The front of a small drone's head needs closing, above its camera and under the overhanging top cover. The part also holds two headlights that show the pilot where the nose is.

Datum: x to the tail, z up from the ground, y = 0 in the middle; mm.
1. Behind it stands the hull's front wall, face at x -64, 1.2 thick. It has four 2 mm notches, open upward, with round floors centred at z 41.5, y ±9 and y ±14. They are reached from behind before the drone is closed. The drone's screws are thread-forming, 1.7 x 6 mm.
2. Above it the cover's underside lies at z 49 and reaches forward to x -78.5.
3. Below it the hull's roof reaches forward to x -70, over the camera; its top lies at z 35.4. Stay above that.
4. Two 3 mm LEDs, with flanges 3.8 across and 1 thick, face forward at y ±22, z 44.1. The flanges' rear faces lie at x -65.6.

It takes knocks when the drone flies into things. Yearly need: 50,000.

Knocks come from the front, so I want no screws or joints there: the cap is one ABS moulding, held from behind.

Two bosses at y ±9 take thread-forming screws through the hull's wall. Two pegs of 1.85 mm at y ±14 enter the other notches and set the cap before the screws go in.

The wall is 1.7 mm thick. The pentagon "eyes" round the lamps and the small honeycombs are sunk 0.7 mm, which leaves 1 mm behind them, but only 0.5 mm in a small spot at each lamp's outer side, where the lamp's counterbore cuts into the wall; the LED's flange, glued in there, backs it. Each LED slides from behind into a 3.2 mm hole until its flange meets the holder's rear end, where it is glued; on the outer side a 4.1 mm counterbore lets the flange into the wall; a raised ring frames it in front.

Bosses, pegs, lamp holes and eyes all run along x, so the mould opens forward without slides. The top edge stays 0.2 mm under the cover at the back and, through its draft, 0.35 mm at the front, a gap that lets the two mouldings vary without rubbing. The foot stays at least 0.2 mm above the hull's roof.

CAD program (CadQuery, mm):

```python
"""Nose cap."""

import math
import cadquery as cq

WALL = 1.2
DRAFT = 0.6
SEAM = 0.2
FAR = 120  # reach of cutters
PILOT_D = 1.35
CLEAR_D = 2.0
BOSS_D = 3.9
LEAD_IN = 0.3
WING_PLAN = [(-64, 28.5), (-77.2, 13), (-78.5, 0), (-77.2, -13), (-64, -28.5)]  # the middle three lie on an arc
NOSE_X = -64
NOSE_TOP = 49
CHIN = [(-77.8, 48), (-75, 42.3), (-70.6, 37.6)]
CHEEK = [(NOSE_X, 19, 35.6), (NOSE_X, 28.5, 41), (-42, 32, 36.8)]  # three points of the bevel low on each side
NOSE_WALL, NOSE_FOOT, NOSE_Y_END = 1.7, 35.6, 27.4
EYE, EYE_DEPTH, EYE_AT, EYE_RING_D = [(20.6, 48), (24.4, 47.6), (26, 42.4), (22.2, 40), (17.4, 43)], 0.7, (22, 44.1), 5.1
GRILLE_TIP, GRILLE_ROWS, GRILLE_PITCH, GRILLE_CELL = (15.6, 44.8), 3, 1.6, 1.2
NOSE_SCREW, NOSE_PEG_Y, NOSE_SEAT, NOSE_CORE = (9, 41.5), 14, NOSE_X - 0.07, 7.4
LED_D, LED_X = 3, -65.6
FIT = 0.15


def tan(degrees):
    return math.tan(math.radians(degrees))


def inset(points, d):
    """A counter-clockwise outline with every side moved in by d."""
    moved = []
    for a, b, c in zip(points[-1:] + points, points, points[1:] + points[:1]):
        m, n = (cq.Vector(p[1] - q[1], q[0] - p[0]).normalized() for p, q in ((a, b), (b, c)))
        step = (m + n) * (d / (1 + m.dot(n)))
        moved.append((b[0] + step.x, b[1] + step.y))
    return moved


def pin(y, z, d, x0, x1, slope=0):
    """A round boss or hole along x that is d across at x0 and narrows toward x1."""
    end = d / 2 - abs(x1 - x0) * tan(slope)
    return (
        cq.Workplane("XY", origin=(0, y, z))
        .polyline([(x0, 0), (x0, d / 2), (x1, end), (x1, 0)])
        .close()
        .revolve(360, (0, 0), (1, 0))
    )


def trim(body, origin, normal, d=0):
    """Cuts away what lies outside a plane moved in by d, on the left and the right."""
    x, y, z = origin
    nx, ny, nz = normal
    for s in (1, -1) if abs(ny) > 1e-6 else (1,):
        plane = cq.Plane(origin=(x, s * y, z), normal=(nx, s * ny, nz))
        body = body.cut(cq.Workplane(plane).workplane(offset=-d).rect(4 * FAR, 4 * FAR).extrude(2 * FAR))
    return body


def pair(shape):
    """A feature on the right side and its twin on the left."""
    return shape.mirror("XZ", union=True)


def head_skin(d=0, top=NOSE_TOP):
    """The front of the head under the top cover as a solid, moved in by d."""
    corner, tip = inset(WING_PLAN, d)[1:3]
    sag = corner[0] - tip[0]
    radius = (corner[1] ** 2 + sag**2) / (2 * sag)
    foot = NOSE_FOOT - 1
    height = top - foot
    body = cq.Workplane(
        obj=cq.Solid.makeCone(
            radius - height * tan(DRAFT), radius, height, cq.Vector(tip[0] + radius, 0, foot), cq.Vector(0, 0, 1)
        )
    )
    # the straight sides
    a, b = WING_PLAN[:2]
    body = trim(body, (*corner, top), (b[1] - a[1], a[0] - b[0], -tan(DRAFT) * math.dist(a, b)))
    # the bevels low on each side
    a, b, c = map(cq.Vector, CHEEK)
    return trim(body, CHEEK[0], (b - a).cross(c - a).toTuple(), d)


def nose_skin(d=0, top=NOSE_TOP - SEAM, back=NOSE_X - SEAM):
    """The nose cap as a solid, moved in by d."""
    body = trim(head_skin(d, NOSE_TOP + 4), (back, 0, 0), (1, 0, 0))
    for a, b in zip(CHIN, CHIN[1:]):
        body = trim(body, (a[0], 0, a[1]), (b[1] - a[1], 0, a[0] - b[0]), d)
    body = trim(body, (NOSE_X, 0, NOSE_FOOT), (-tan(2), 0, -1), d)
    return trim(body, (NOSE_X, 0, top), (-tan(DRAFT), 0, 1))


rear = NOSE_X - SEAM
nose = nose_skin().cut(nose_skin(NOSE_WALL, NOSE_TOP + 2, NOSE_X + 2))
# its two rear corners are blunted
nose = trim(nose, (rear, NOSE_Y_END, 0), (-tan(10), 1, 0))

# screw bosses, two pegs that set it on the body, and lamp holders
peg = pin(NOSE_PEG_Y, NOSE_SCREW[1], CLEAR_D - FIT, NOSE_X + WALL, CHIN[0][0], -DRAFT).edges(">X").chamfer(LEAD_IN)
boss = pin(*NOSE_SCREW, BOSS_D - 0.2, NOSE_SEAT, CHIN[0][0], -DRAFT)
holder = pin(*EYE_AT, LED_D + 2.2, LED_X - 1, CHIN[0][0], -DRAFT)
core = nose_skin(NOSE_WALL / 2, back=NOSE_X + 2)
for post in (peg, boss, holder):
    nose = nose.union(pair(post.intersect(core)))

# the two pentagon eyes with a ring round each lamp, and the honeycomb beside them
inner = nose_skin(EYE_DEPTH, NOSE_TOP + 2, NOSE_X + 2)
eye = (
    cq.Workplane("YZ", origin=(-FAR, 0, 0))
    .polyline(EYE)
    .close()
    .extrude(FAR + rear - 1)
    .cut(pin(*EYE_AT, EYE_RING_D, -FAR - 1, rear))
    .cut(inner)
)
nose = nose.cut(pair(eye))
cells = [
    (GRILLE_TIP[1] + row * GRILLE_PITCH * math.sin(math.radians(60)), GRILLE_TIP[0] + (k - row / 2) * GRILLE_PITCH)
    for row in range(GRILLE_ROWS)
    for k in range(row + 1)
]
comb = (
    cq.Workplane(cq.Plane(origin=(rear, 0, 0), xDir=(0, 0, 1), normal=(-1, 0, 0)))
    .pushPoints(cells)
    .polygon(6, GRILLE_CELL / math.cos(math.radians(30)))
    .extrude(FAR)
    .cut(inner)
)
nose = nose.cut(pair(comb))

# lamp holes
nose = nose.cut(pair(pin(*EYE_AT, LED_D + 0.2, LED_X - 1, -FAR)))
nose = nose.cut(pair(pin(*EYE_AT, LED_D + 1.1, LED_X - 1, NOSE_X)))

# the holes for thread-forming screws with their lead-in
mouth = NOSE_SEAT + 0.01
pilot = pin(*NOSE_SCREW, PILOT_D, mouth, NOSE_SEAT - NOSE_CORE, DRAFT).union(
    pin(*NOSE_SCREW, PILOT_D + 2 * LEAD_IN, mouth, NOSE_SEAT - LEAD_IN - 0.1, 45)
)
nose = nose.cut(pair(pilot))

result = nose
```
